A reception robot's two drive wheels sit in a cradle that hinges under the base plate, and this part carries one of the cradle's two hinge pins. Measured from the middle of the pin's axis, the plate's underside lies 30 mm above; the plate is 6 mm thick and has two 6.6 mm holes 20 mm apart, in line with the axis. The 8 mm pin runs in two flanged bushes, 12 mm outside with a 10 mm shank and a flange of 16 × 2, one from each end. The cradle's 4 mm thick cheek and the pin's clip stand 20.5 mm either side of the middle, and a cross member of the cradle passes 17 mm behind the axis, or 15.6 at the top of its swing. Nothing may reach more than 20 mm below the axis. The load is 150 N along the robot and 100 N upward, indoors. 48 are needed a year.

The block has to hold two bushes in line and bolt up under a plate, with little load. Flat bar of 6061-T6 aluminium, 25 × 40, sawn 36 long, is almost the finished shape.

The length follows from the 41 mm between cheek and clip: less two 2 mm flanges and 0.5 mm of play at each end, 36 remains. One 12 mm bore is reamed right through, so both bushes share an axis. The cheek loads the pin from one end, 22.5 mm from the middle, while the bushes are centred 14 mm either side of it. The bush beside the cheek therefore takes √(150² + 100²) × (22.5 + 14) / 28 = 235 N, and sees 235 / (8 × 12) = 2.4 MPa, which is light for sintered bronze.

The block ends 10 mm below the axis, which leaves 4 mm under the bore. Its 25 mm depth keeps 3 mm from the cross member at the top of its swing. Two blind M6 threads, 10 deep, enter from the top and end well above the bore. The 150 N acts 30 mm below the plate and pries with 4.5 N m over half the depth: 360 N, shared by two screws.

CAD program (CadQuery, mm):

```python
"""Pivot block. Its origin is the middle of the pivot; it hangs under the base."""

import cadquery as cq

SIDES = (1, -1)  # left, right

PITCH = {2.5: 0.45, 3: 0.5, 4: 0.7, 5: 0.8, 6: 1}
BASE_Z = 70
PIVOT_Z = 40
BUSH_D = 12
BLOCK = (36, 25, 40)
BLOCK_PITCH = 20
BLOCK_THREAD = 10


def tapped(body, points, size, deep):
    """A blind thread, with the tap drill three pitches deeper."""
    return (
        body.faces(">Z")
        .workplane(origin=(0, 0, 0))
        .pushPoints(points)
        .hole(size, deep)
        .faces(">Z")
        .workplane(origin=(0, 0, 0))
        .pushPoints(points)
        .hole(size - PITCH[size], deep + 3 * PITCH[size])
    )


top = BASE_Z - PIVOT_Z
pivot = (
    cq.Workplane("XY", origin=(0, 0, top - BLOCK[2]))
    .box(*BLOCK, centered=(True, True, False))
    .faces(">X")
    .workplane(origin=(0, 0, 0))
    .hole(BUSH_D)
)
pivot = tapped(pivot, [(side * BLOCK_PITCH / 2, 0) for side in SIDES], 6, BLOCK_THREAD)

result = pivot
```
